Please design the piece that joins a fan's shaft to its steel rotor cup. Heights are in mm from the cup's closed outer face, with the motor above. The cup's floor is 1.2 thick and has a 6.5 hole. The shaft is 3.99 in diameter and must stay put for good. A spring, 5.5 outside and 3.2 long when fitted, stands round the shaft and presses on the inner ring, 5.6 outside, of a bearing whose lower face is at 7.7. That bearing's outer ring shows a face from 7.4 to 9 in diameter, inside a fixed tube with a 9 bore that begins at 6.5. In a 20 g shock the 73 g rotor can overcome the spring and rise; it may travel 0.5 at most, and then has to stop on the outer ring. Below the cup, a 14 mm opening in the wheel is free. We build 200,000 a year.

One turned piece can hold the shaft, seat the spring and stop the rotor. It is brass C260, ductile enough to rivet.

A 6.5 mm spigot passes through the cup and is spread below it into a head 8 mm across and 0.6 mm thick. A 10 mm flange bears on the floor from inside and squares the shaft.

The bore is 3.96 mm, 0.03 mm tight on the shaft, and 5.1 mm long from the rivet head up to 4.5 mm. There it widens to 6 mm: the step is the spring's seat, exactly 3.2 mm under the bearing.

The sleeve round the spring is 8.4 mm outside and ends at 7.2 mm. It enters the tube with 0.3 mm of room a side and stands 0.5 mm below the bearing. When the rotor rises, the sleeve meets the outer ring between 7.4 and 8.4 mm in diameter and never touches the inner one.

The part in CadQuery (millimetres):

```python
"""Bush. z = 0 is 5.5 mm below the cup's closed outer face, which is at CUP_Z[0]; the motor is above."""

import cadquery as cq

BEARING_BORE = 4
BEARINGS_Z = (13.2, 26)
SHAFT_D = BEARING_BORE - 0.01
CUP_T = 1.2
CUP_Z = (5.5, 23.5)
CUP_FLOOR = CUP_Z[0] + CUP_T
BUSH_BORE, SPIGOT_D, RIVET_D, RIVET_Z, FLANGE_D, FLANGE_Z = SHAFT_D - 0.03, 6.5, 8, 4.9, 10, 8
SLEEVE_D, SLEEVE_BORE, END_FLOAT = 8.4, 6, 0.5  # in a drop the bush's sleeve meets the lower outer ring before anything else touches
SLEEVE_TOP = BEARINGS_Z[0] - END_FLOAT
SPRING_Z = 10


def turned(*profile):
    """A round piece from its (diameter, z) corners."""
    return (
        cq.Workplane("XZ")
        .polyline([(d / 2, z) for d, z in profile])
        .close()
        .revolve(360, (0, 0, 0), (0, 1, 0))
    )


BUSH_BODY = [(FLANGE_D, CUP_FLOOR), (FLANGE_D, FLANGE_Z), (SLEEVE_D, FLANGE_Z), (SLEEVE_D, SLEEVE_TOP), (SLEEVE_BORE, SLEEVE_TOP), (SLEEVE_BORE, SPRING_Z), (BUSH_BORE, SPRING_Z)]

result = turned((BUSH_BORE, RIVET_Z), (RIVET_D, RIVET_Z), (RIVET_D, CUP_Z[0]), (SPIGOT_D, CUP_Z[0]), (SPIGOT_D, CUP_FLOOR), *BUSH_BODY)
```
